Two shafts of a robot's twist drive meet end to end inside a turning tube of 28 mm bore, and a coupling must join them. Measured from the coupling's wrist end, the wrist's shaft plugs in as far as 16.5 mm with an external involute spline of 21 teeth, module 0.5, pressure angle 20°, 11.5 mm over the tips; it must pull out freely when the wrist is changed. The forearm's 15 mm shaft comes from the other side, ends at 17.5 mm and stays joined for good; it has a 5 mm cross hole at 29 mm. Inside the tube there is room from 12 mm before the datum to 42 mm behind it. The coupling goes in on the forearm's shaft from the wrist's end, through the tube's splined mouth of 25.7 mm bore. The motor can put 32 N m through the joint, in both directions, at up to 1,900 rpm, and any slip would lose the hand's angle. Yearly need: 1,200.

One end must slide and the other must never move, so the bore has two halves. The first 17.5 mm is broached to the spline. The rest is ground to 14.96 mm and shrunk onto the 15 mm shaft.

The outside is a plain 24 mm cylinder, 40 mm long, which passes the 25.7 mm mouth and turns with 2 mm of clearance in the tube. It leaves 4.5 mm of wall round the shaft, enough to keep the shrink fit tight. The part is turned from C45.

The shrink fit should hold about 130 N m, four times the load. Because a slip would shift the hand's angle, a 5 mm hardened pin also goes right through, in a hole reamed to 4.98 mm. Alone it would carry 32 N m with 32,000 / 15 / 19.6 = 109 MPa in shear. It is as long as the coupling is wide, so it hardly stands out.

The part in FreeCAD (millimetres):

```python
"""Twist coupling."""

import math
import FreeCAD as App
import Part
from FreeCAD import Vector


def polar(radius, angle):
    return radius * math.cos(math.radians(angle)), radius * math.sin(math.radians(angle))


LEAD_IN = 0.5
SHRINK = 0.04  # off a bore that is shrunk on
PIN_PRESS = 0.02  # off a hole that a pin is pressed into
T_SPLINE_MODULE, T_SPLINE_TEETH, T_SPLINE_THIN = 0.5, 21, 0.06
SPLINE_BORE = 1.6
T_SHAFT_D = 15
T_COUPLING_AT = 202
T_COUPLING_D, T_COUPLING_LENGTH = 24, 40
T_COUPLING_SPLINE_LENGTH = 17.5
T_PIN_AT, T_PIN_D, T_PIN_LENGTH = 231, 5, 24


def revolved(points, axis):
    """A solid of revolution about an axis through the origin, from a closed contour."""
    wire = Part.makePolygon([*points, points[0]])
    return Part.Face(wire).revolve(Vector(0, 0, 0), axis, 360)


def flank(module, teeth, thin, count=5):
    """Points (radius, half the gap's angle) up one involute flank, from the base circle to the tip."""
    pitch = module * teeth / 2
    base, top = pitch * math.cos(math.radians(20)), pitch + module

    def involute(radius):
        angle = math.acos(min(base / radius, 1))
        return math.tan(angle) - angle

    radii = [base + (top - base) * (k / (count - 1)) ** 1.5 for k in range(count)]
    return [(r, (math.pi / 2 + thin) * module / (2 * pitch) + involute(r) - involute(pitch)) for r in radii]


def spline_broach(module, teeth, thin):
    """The corners of the broach for a spline's hub: teeth of full thickness, a quarter module higher than the shaft's, one of them on +x."""
    side, step = flank(module, teeth, thin), 360 / teeth
    side = [(r, math.degrees(gap - thin * module / (2 * r))) for r, gap in (side[0], side[2], side[4])]
    side[-1] = side[-1][0] + module / 4, side[-1][1] + (side[2][1] - side[1][1]) * module / 4 / (side[2][0] - side[1][0])
    return [polar(r, k * step + s * (gap - step / 2)) for k in range(teeth) for s in (1, -1) for r, gap in side[::s]]


# The turned piece, up the outside and down the bore, with its square outer corners broken
outer = T_COUPLING_D / 2
shaft = (T_SHAFT_D - SHRINK) / 2
bore = T_SPLINE_MODULE * (T_SPLINE_TEETH - SPLINE_BORE) / 2
top, shoulder = T_COUPLING_LENGTH, T_COUPLING_SPLINE_LENGTH
hub = revolved([
    Vector(outer - LEAD_IN, 0, 0),
    Vector(outer, 0, LEAD_IN),
    Vector(outer, 0, top - LEAD_IN),
    Vector(outer - LEAD_IN, 0, top),
    Vector(shaft + LEAD_IN, 0, top),
    Vector(shaft, 0, top - LEAD_IN),
    Vector(shaft, 0, shoulder),
    Vector(bore + LEAD_IN, 0, shoulder),
    Vector(bore, 0, shoulder - LEAD_IN),
    Vector(bore, 0, LEAD_IN),
    Vector(bore + LEAD_IN, 0, 0),
], Vector(0, 0, 1))

# The spline, broached right through into the shaft's bore
corners = [Vector(x, y, -1) for x, y in spline_broach(T_SPLINE_MODULE, T_SPLINE_TEETH, T_SPLINE_THIN)]
broach = Part.Face(Part.makePolygon([*corners, corners[0]])).extrude(Vector(0, 0, shoulder + 2))
hub = hub.cut(broach)

# The pin's hole, reamed under size across the coupling, with a lead-in on the +x side
pin = (T_PIN_D - PIN_PRESS) / 2
end = T_PIN_LENGTH / 2
pin_hole = revolved([
    Vector(-end - 1, 0, 0),
    Vector(end + 1, 0, 0),
    Vector(end + 1, pin + LEAD_IN + 1, 0),
    Vector(end - LEAD_IN, pin, 0),
    Vector(-end - 1, pin, 0),
], Vector(1, 0, 0))
pin_hole.translate(Vector(0, 0, T_PIN_AT - T_COUPLING_AT))

result = hub.cut(pin_hole)
Part.show(result)
```
